A pipette's three number rings turn round its setting spindle. They need a carrier that is loaded outside the handle and pushed in from below. Datum: the carrier's underside on the spindle's axis; z up, window on −y.
- Rings: 9 mm bores, 14.6 drums 2.8 high, with undersides at z 11.1, 17.3 and 23.5.
- Two carry pinions, 5.9 across, on a 1.5 × 20 dowel at x −8.5, from z 8.8 up.
- Click leaf and its clamp: on a face at z 27.3, with two 1.7 screws at x −7.95, y ±4.85, reaching 5.5 down.
- The 6.6 spindle passes through. A spring tube 9.3 across rises to z 8.3.
- The handle's window, 6 wide, shows z 3 to 27; nothing but digits should catch the eye.
- Handle inside: y ±9.4, x −12.1 to 8.8, closing 0.5° a side upwards.

The rings need a bearing on the inside, and the pinions need one on the outside, in true relation to it. One precision moulding in acetal gives both.

A hollow post, 8.6 mm across at its top and thicker by draft at its foot, carries the rings; its 6.9 mm bore passes the spindle. Round it a wall follows the handle's inside with 0.15 mm of play. It is opened for the window and the pinions, and bored 0.2 mm clear of the drums. Its top, at z 27.3, has pilot holes for the clamp's screws.

The window shows some 8 mm below the lowest ring. There the frame is itself a plain black drum of the rings' diameter.

From below it is cored to z 9.4, which clears the spring tube. A boss in that space holds the dowel's lower end in a blind hole. All faces draw along the axis.

CAD program (CadQuery, mm):

```python
"""Counter frame. Heights count from the handle's foot; the frame's underside, the brief's z 0, is at FRAME_Z = 29."""

from math import cos, radians, tan
import cadquery as cq

DRAFT = 0.5
HALF_DEPTH = 11.5
FLAT = 4.6                                   # half the front facet, even along the handle
BACK_X, CHEEK = -14.2, (-9, 9)               # the handle's round side, and where it meets the facet
WALL, ROOM_X = 1.8, 9.1                      # the handle's wall at its foot, and its room's +x side there
SCREW_D = 1.7
SCREW_L = 8
SCREW_PILOT = 0.8 * SCREW_D
WINDOW_W = 6
SHANK_D = 6.6
RING_PITCH = 6.2
DRUM_R = 7.3
DRUM_H = 2.8
HUNDREDS_Z = 40.1
UNITS_Z = HUNDREDS_Z + 2 * RING_PITCH
ROOT_R = 5.35
PINION_TOOTH = ((1.5, 0.35), (2.4, 0.42), (2.95, 0.15))
RING_BORE_R = 4.5
AXLE_X = -8.5
AXLE_L = 20
AXLE_HOLE = 1.55
FRAME_Z, PLATE_T, FRAME_PLAY, FRAME_FRONT = 29, 1.5, 0.15, -8.1
POST_TOP = UNITS_Z + 0.2
CROWN_H = 0.8
CLICK_Z = UNITS_Z + DRUM_H + CROWN_H + 0.2
LEAF_T = 0.3
CLAMP_T, CLAMP_SCREWS = 2.2, ((-7.95, 4.85), (-7.95, -4.85))
CLAMP_Z = CLICK_Z + LEAF_T
AXLE_Z = CLAMP_Z + 1.2 - AXLE_L


def lean(length, angle=DRAFT):
    return length * tan(radians(angle))


def level(z, x=0, y=0):
    return cq.Workplane("XY", origin=(x, y, z))


def room(z, play=0.0):
    """The section of the handle's lower room at height z, less the play."""
    cheek_x, cheek_y = CHEEK[0] + WALL / 2, CHEEK[1] - WALL * cos(radians(30))
    flat_x, flat_y = FLAT - WALL / 4, HALF_DEPTH - WALL
    outline = (
        cq.Workplane("XY")
        .moveTo(cheek_x, -cheek_y)
        .lineTo(-flat_x, -flat_y)
        .lineTo(flat_x, -flat_y)
        .threePointArc((ROOM_X, 0), (flat_x, flat_y))
        .lineTo(-flat_x, flat_y)
        .lineTo(cheek_x, cheek_y)
        .threePointArc((BACK_X + WALL, 0), (cheek_x, -cheek_y))
        .close()
        .offset2D(-lean(z) - play, "intersection")
    )
    return cq.Sketch().face(outline.val())


def counter_plan(z, play=FRAME_PLAY, front=FRAME_FRONT):
    """The handle's room at height z, flattened behind the window."""
    return (
        room(z, play)
        .push([(0, front + 1.5 * HALF_DEPTH)])
        .rect(3 * HALF_DEPTH, 3 * HALF_DEPTH, mode="i")
        .reset()
    )


deck, drum_top = FRAME_Z + PLATE_T, HUNDREDS_Z - 0.2
post, bore, ceiling = RING_BORE_R - 0.2, SHANK_D / 2 + 0.15, drum_top - PLATE_T

part = level(deck).placeSketch(counter_plan(deck)).extrude(CLICK_Z - deck, taper=DRAFT)

# openings for the window and the pinions, and the bore round the rings
for (x, y), size, floor in (
    ((0, -DRUM_R), (WINDOW_W + 0.7, DRUM_R), deck),
    ((AXLE_X, 0), (DRUM_R, 2 * PINION_TOOTH[-1][0] + 0.9), drum_top),
):
    part = part.cut(level(CLICK_Z, x, y).rect(*size).extrude(floor - CLICK_Z, taper=DRAFT))
part = part.cut(
    cq.Workplane(obj=cq.Solid.makeCone(
        DRUM_R + 0.2, DRUM_R + 0.2 + lean(CLICK_Z - drum_top), CLICK_Z - drum_top, cq.Vector(0, 0, drum_top)
    ))
)

part = part.union(level(FRAME_Z).placeSketch(room(FRAME_Z, FRAME_PLAY)).extrude(PLATE_T, taper=DRAFT))
part = part.union(
    cq.Workplane("XZ")
    .polyline([
        (0, deck), (DRUM_R + lean(drum_top - deck), deck), (DRUM_R, drum_top), (ROOT_R, drum_top), (ROOT_R, HUNDREDS_Z),
        (post + lean(POST_TOP - HUNDREDS_Z), HUNDREDS_Z), (post, POST_TOP), (0, POST_TOP),
    ])
    .close()
    .revolve(360, (0, 0, 0), (0, 1, 0))
)

# cored from below, with a boss for the axle
part = part.cut(
    level(FRAME_Z)
    .placeSketch(counter_plan(FRAME_Z, FRAME_PLAY + PLATE_T, 2 - DRUM_R))
    .extrude(ceiling - FRAME_Z, taper=DRAFT)
)
part = part.cut(
    cq.Workplane(obj=cq.Solid.makeCone(
        bore + lean(POST_TOP - ceiling), bore, POST_TOP - ceiling, cq.Vector(0, 0, ceiling)
    ))
)
part = part.union(level(ceiling, AXLE_X - 0.5).rect(4.4, 3.4).extrude(-2))
part = part.cut(level(AXLE_Z, AXLE_X).circle(AXLE_HOLE / 2).extrude(AXLE_L))
part = part.cut(
    level(CLICK_Z).pushPoints(CLAMP_SCREWS).circle(SCREW_PILOT / 2).extrude(-(SCREW_L - CLAMP_T + 0.5))
)

result = part
```
